A drone's wing has an upper and a lower skin, each 1 mm thick, that meet at the leading edge. A long member inside must back that seam and hold the ribs at their spacing.

Measured outboard from the wing root, in mm:
- The leading edge is straight and sweeps 125 aft over 1,563. Its outside nose radius is about 9 at the root and 6 at the tip.
- Ribs 6 thick have their inboard faces at 0, 315, 393 and 555.
- Ribs 3 thick: 83, 163, 239, 723, 888, 1049, 1112, 1280, 1423 and 1549.
- The ribs can be notched from the front.
- It goes on from the front after the ribs are in place.
- Outdoor use, -30 to +45 °C; it should expand like the wooden ribs.
- 120 a year; one shape for both wings is welcome.

Fourteen notches at set distances make this a laser job. I cut it from 6 mm plywood, which moves with the ribs in heat and damp, and varnish it, save where it takes glue.

The strip lies flat in the nose, 1,552 long and 8 wide. Its front edge lies as far forward as 6 mm of thickness allows, with 0.15 for glue between its corners and the skins. The flat between the corners stands about 0.8 behind the seam at the root and 1.1 at the tip. Thickened epoxy must fill that gap along the whole length; thin glue would leave the seam unbacked.

Each notch comes in from the rear and takes half the width, about 4 mm. The rib has the other half cut from its front. The two lap together as the strip is pushed on, and the notches set the rib spacing without measuring. They are 0.2 wider than the ribs, for glue. The first and last are open at the strip's ends and stop their ribs on one side only, so the outer faces of those two ribs are set flush with the ends.

The piece is flat and the same on both faces, so turned over it serves the other wing.

The model, in CadQuery:

```python
"""Nose strip. x runs outboard from the aircraft's middle, with the wing root at x = 137; y runs aft."""

import cadquery as cq

WING_SKIN = 1
THIN_PLY = 3
THICK_PLY = 6
GLUE = 0.15
PLAY = 0.2
SEAM = GLUE / 2  # each side of a parting
SIDES = (1, -1)  # left, right
ROOT_X = 137
TIP_X = 1700
HINGE_Y = 114
HINGE_GAP = 1
HINGE_RISE = 4
HINGE_HALF = 8
SKIN_END = HINGE_Y - HINGE_GAP
ROOT_FOIL = (-155, 324, 0.16, 0.02, SKIN_END, HINGE_RISE, HINGE_HALF)  # thickness and camber
TIP_FOIL = (-30, 199, 0.165, 0.025, SKIN_END, HINGE_RISE, HINGE_HALF)  # so like the root that a flat sheet wraps each side
NOSE_STRIP_W = 8
NOSE_STRIP_Z = 0.15
RIBS = {"Root rib": (137, THICK_PLY), "Inner bay rib": (220, THIN_PLY), "Rib A": (300, THIN_PLY), "Outer bay rib": (376, THIN_PLY),
        "Inner boom rib": (452, THICK_PLY), "Outer boom rib": (530, THICK_PLY), "Rib B": (692, THICK_PLY), "Rib C": (860, THIN_PLY), "Rib D": (1025, THIN_PLY),
        "Inner servo rib": (1186, THIN_PLY), "Outer servo rib": (1249, THIN_PLY), "Rib E": (1417, THIN_PLY), "Rib F": (1560, THIN_PLY), "Tip rib": (1686, THIN_PLY)}  # inboard face and thickness


def steps(first, last, count):
    return [first + (last - first) * k / count for k in range(count + 1)]


def foil(section, side, inset=0):
    """Points of one side of a NACA four-digit section, from the nose to the end of the skin."""
    nose, chord, thick, camber, end, rise, half = section
    last = (end - nose) / chord

    def height(u):
        swell = 5 * thick * (0.2969 * u**0.5 - 0.126 * u - 0.3516 * u**2 + 0.2843 * u**3 - 0.1036 * u**4)
        return chord * (camber * (1 - ((u - 0.4) / (0.4 if u < 0.4 else 0.6)) ** 2) + side * swell)

    def point(s):
        return cq.Vector(nose + chord * last * s * s, height(last * s * s) + (rise + side * half - height(last)) * s**4)

    points = [(nose + inset, 0)]
    for s in steps(0, 1, 14)[1:]:
        way = (point(s + 0.001) - point(s - 0.001)).normalized()
        p = point(s) + (cq.Vector(way.y, -way.x) if s < 1 else cq.Vector(0, -1 / way.x)) * (side * inset)
        points.append((p.x, p.y))
    return points


def between(root, tip, share, side, inset=0):
    return [(a[0] + (b[0] - a[0]) * share, a[1] + (b[1] - a[1]) * share) for a, b in zip(foil(root, side, inset), foil(tip, side, inset))]


def wing(x, side, inset=0):
    return between(ROOT_FOIL, TIP_FOIL, (x - ROOT_X) / (TIP_X - ROOT_X), side, inset)


def height_at(points, y):
    (y0, z0), (y1, z1) = next((a, b) for a, b in zip(points, points[1:]) if b[0] >= y - 1e-6)
    return z0 + (z1 - z0) * (y - y0) / (y1 - y0)


def dense(points):
    line = cq.Edge.makeSpline([cq.Vector(*p) for p in points], parameters=list(range(len(points))))
    return [(p.x, p.y) for p in line.positions([s**2 for s in steps(0, 1, 60)])]


def nose_edge(x, thickness):
    """How far forward a flat strip of this thickness lies in the leading edge."""
    inset = WING_SKIN + GLUE
    return max(height_at([(side * (z - NOSE_STRIP_Z), y) for y, z in dense(wing(x, side, inset))], thickness / 2) for side in SIDES)


def nose_strip(thickness, x0, x1, ribs):
    """Backs the seam of a leading edge and spaces the ribs."""
    front = [(x, nose_edge(x, thickness)) for x in steps(x0, x1, 4)]
    strip = (
        cq.Workplane("XY")
        .spline(front, parameters=list(range(len(front))))
        .lineTo(x1, front[-1][1] + NOSE_STRIP_W)
        .lineTo(x0, front[0][1] + NOSE_STRIP_W)
        .close()
        .extrude(thickness)
    )
    for x, width in ribs:
        y = nose_edge(x, thickness) + NOSE_STRIP_W / 2 - SEAM + 10
        strip = strip.cut(cq.Workplane("XY").center(x, y).rect(width + PLAY, 20).extrude(thickness))
    return strip


RIB_MIDDLES = [(x + thickness / 2, thickness) for x, thickness in RIBS.values()]

result = nose_strip(THICK_PLY, ROOT_X, sum(RIBS["Tip rib"]), RIB_MIDDLES)
```
